- Sets the bearings of a track wheel on a fixed axle. Each wheel uses three: one between its two bearings and one outside each.
- Datum: the wheel's middle plane.
- Axle: 19.98 diameter, plain.
- Bearings: 6204, sealed. Their faces lie 7.5 and 21.5 from the datum on both sides. The inner ring is 28.6 over its outside; the seal beyond it must not be touched.
- Between the bearings the wheel has a bore of 41, which turns.
- The beam's walls begin 36.5 from the datum on both sides. The axle passes through them in round holes of 20.3 at the rollers, and in slots 20.3 wide and 65.3 long at the idlers, which are half of the wheels.
- M16 nuts clamp the whole row with about 25 kN. The spacers do not turn.
- Mud and water reach the outer ones.
- 9,600 a year.

All three gaps are the same, 7.5 + 7.5 between the bearings and 36.5 − 21.5 outside them, so every ring is 15 mm long. A plain ring serves every place but the outer two on each idler, where the ring has a collar. That makes 6,400 plain rings and 3,200 with a collar.

The outside is 26 mm. That bears on the inner ring, which ends at 28.6, and stays off the seal. The bore is 20.25 mm: it slides over the 19.98 axle by hand, even with a coat of zinc.

The clamp load falls on a ring of 209 mm², so the stress is 25,000 / 209 = 120 MPa. S235 carries that.

A plain ring would not carry the load at the idlers. There the slot leaves it only two segments of wall to bear on, together 63 mm²: 25,000 / 63 = 397 MPa, against a yield of 235. Ring and wall would crush, and the nuts would lose their grip. So the outer rings of the idlers have a collar 36 mm across and 5 mm thick at the end toward the beam. It bears on 328 mm², at 76 MPa, and stays 10 mm away from the bearing. The fitter must turn the collar to the beam: the other way round, the narrow end would crush.

I turn the plain ring from tube, because only the bore has to be cleaned out before it is parted off. The ring with a collar is turned from bar. Both ends are then faced to length, since the middle ring sets the distance between the inner rings. Zinc plating protects them from the mud.

The model, in build123d, draws the ring with a collar; COLLARED = False gives the plain one:

```python
"""Spacer, with a collar or plain. z runs along the axle; z = 0 is the end face toward the beam, not the wheel's middle plane."""

from build123d import *

SPACER_L, SPACER_D, SPACER_BORE = 15, 26, 20.25
COLLARED = True  # for the outer places on the idlers; False for all others
COLLAR_D, COLLAR_T = 36, 5  # spans the slot in the beam's wall


def outline(points):
    """A polygon; a third number rounds that corner."""
    turn = sum(a[0] * b[1] - a[1] * b[0] for a, b in zip(points, points[1:] + points[:1]))
    with BuildSketch() as shape:
        Polygon(*[p[:2] for p in (points if turn > 0 else points[::-1])], align=None)
        for p in points:
            if len(p) > 2 and p[2]:
                fillet(shape.vertices().sort_by_distance((*p[:2], 0))[0], p[2])
    return shape.sketch


def turned(points):
    """A solid of revolution about z from (radius, z) points."""
    with BuildPart() as piece:
        with BuildSketch(Plane.XZ):
            add(outline(points))
        revolve(axis=Axis.Z)
    return piece.part


bore = SPACER_BORE
outside = SPACER_D
width = SPACER_L

foot = [(COLLAR_D / 2, 0), (COLLAR_D / 2, COLLAR_T), (outside / 2, COLLAR_T)] if COLLARED else [(outside / 2, 0)]

result = turned([(bore / 2, 0), *foot, (outside / 2, width), (bore / 2, width)])
```
